- Ties a motor controller down on a drone's arm tube, and carries the spray hose that runs below the tube.
- Datum: the tube's axis, z up, y across.
- Tube: carbon, 40 mm in diameter. It must not be drilled here.
- Controller: an aluminium case of about 0.25 kg that straddles the tube's top. An ear on each side has its underside at z = 12, is 7 mm thick, and has an M3 thread from below at y = ±26.5.
- Hose: 8 mm, parallel to the tube, centred at z = -36. It is threaded through lengthwise and must not chafe. Two of the six arms have no hose.
- Constant vibration, spray, heat from the controller.
- Yearly need: 1,800.

A strap from below can clamp the case without touching the tube's wall with a drill, so I make a U that slips over the tube and is pulled up by the two M3 screws.

Its feet end at z = 11.5, 0.5 mm short of the ears. The screws therefore tighten the band on the tube before anything meets, and the controller cannot rattle. The band is 12 mm wide and 2.5 mm thick; the feet are 4 mm thick under the screw heads.

The hose needs a holder at the same place, so I mould an eye on to the strap: 8.8 mm bore, 13 mm outside, on a 3 mm web. It is 18 mm long, longer than the band, to spread the hose's contact. The hose shakes against both mouths of the bore, and sharp edges there would chafe it, so each mouth has a 1 mm radius. That leaves 1.1 mm of the eye's 2.1 mm wall as a flat rim. The arms without a hose use the same strap and leave the eye empty.

Glass-filled nylon keeps its grip when warm. The whole profile runs along the tube, so it leaves a plain two-part mould with 0.7° of draft; the screw holes are drilled after. Each half of the mould rounds the mouth on its own side, and any flash where they meet in the bore is trimmed off.

The part in CadQuery (millimetres):

```python
"""Controller strap. Here x runs across, y is up and z runs along the tube; the origin is on the tube's axis, at one end of the band."""

import cadquery as cq

TUBE_D = 40
M3_CLEAR = 3.4
SLIGHT_DRAFT = 0.7
MOUNT_GAP = 0.5
ESC_SKIRT = 12
STRAP_Y = 26.5
STRAP_EAR_R = 4.5
STRAP_W, STRAP_T, STRAP_FOOT = 12, 2.5, 4
HOSE_Z = -36
EYE_D = 13
EYE_L = 18
EYE_WEB = 3
EYE_BORE = 8.8
EYE_MOUTH_R = 1


def hose_eye(tube_wall, band):
    """The eye that carries a hose under a tube, on its web; z runs along the arm."""
    web_top = -TUBE_D / 2 - tube_wall / 3
    web = (
        cq.Workplane("XY")
        .center(0, (HOSE_Z + web_top) / 2)
        .rect(EYE_WEB, web_top - HOSE_Z)
        .extrude(band - 0.5, taper=SLIGHT_DRAFT)
    )
    bore = cq.Workplane("XY").center(0, HOSE_Z).circle(EYE_BORE / 2).extrude(EYE_L, taper=SLIGHT_DRAFT)
    eye = (
        cq.Workplane("XY")
        .center(0, HOSE_Z)
        .circle(EYE_D / 2)
        .extrude(EYE_L, taper=SLIGHT_DRAFT)
        .union(web)
        .cut(bore)
    )
    # both mouths of the bore, so that neither chafes the hose
    return eye.edges("%CIRCLE").sort(lambda e: e.radius())[:2].fillet(EYE_MOUTH_R)


holes = True

top, r, tip = ESC_SKIRT - MOUNT_GAP, TUBE_D / 2, STRAP_Y + STRAP_EAR_R
outer, foot, foot_r = r + STRAP_T, top - STRAP_FOOT, 0.8

strap = (
    cq.Workplane("XY")
    .moveTo(-r, top)
    .lineTo(-tip, top)
    .lineTo(-tip, foot)
    .lineTo(-outer - foot_r, foot)
    .tangentArcPoint((foot_r, -foot_r))
    .lineTo(-outer, 0)
    .threePointArc((0, -outer), (outer, 0))
    .lineTo(outer, foot - foot_r)
    .tangentArcPoint((foot_r, foot_r))
    .lineTo(tip, foot)
    .lineTo(tip, top)
    .lineTo(r, top)
    .lineTo(r, 0)
    .threePointArc((0, -r), (-r, 0))
    .close()
    .extrude(STRAP_W, taper=SLIGHT_DRAFT)
    .union(hose_eye(STRAP_T, STRAP_W))
)

if holes:
    strap = strap.cut(
        cq.Workplane("XZ", origin=(0, ESC_SKIRT, STRAP_W / 2))
        .pushPoints([(-STRAP_Y, 0), (STRAP_Y, 0)])
        .circle(M3_CLEAR / 2)
        .extrude(2 * STRAP_FOOT)
    )

result = strap
```
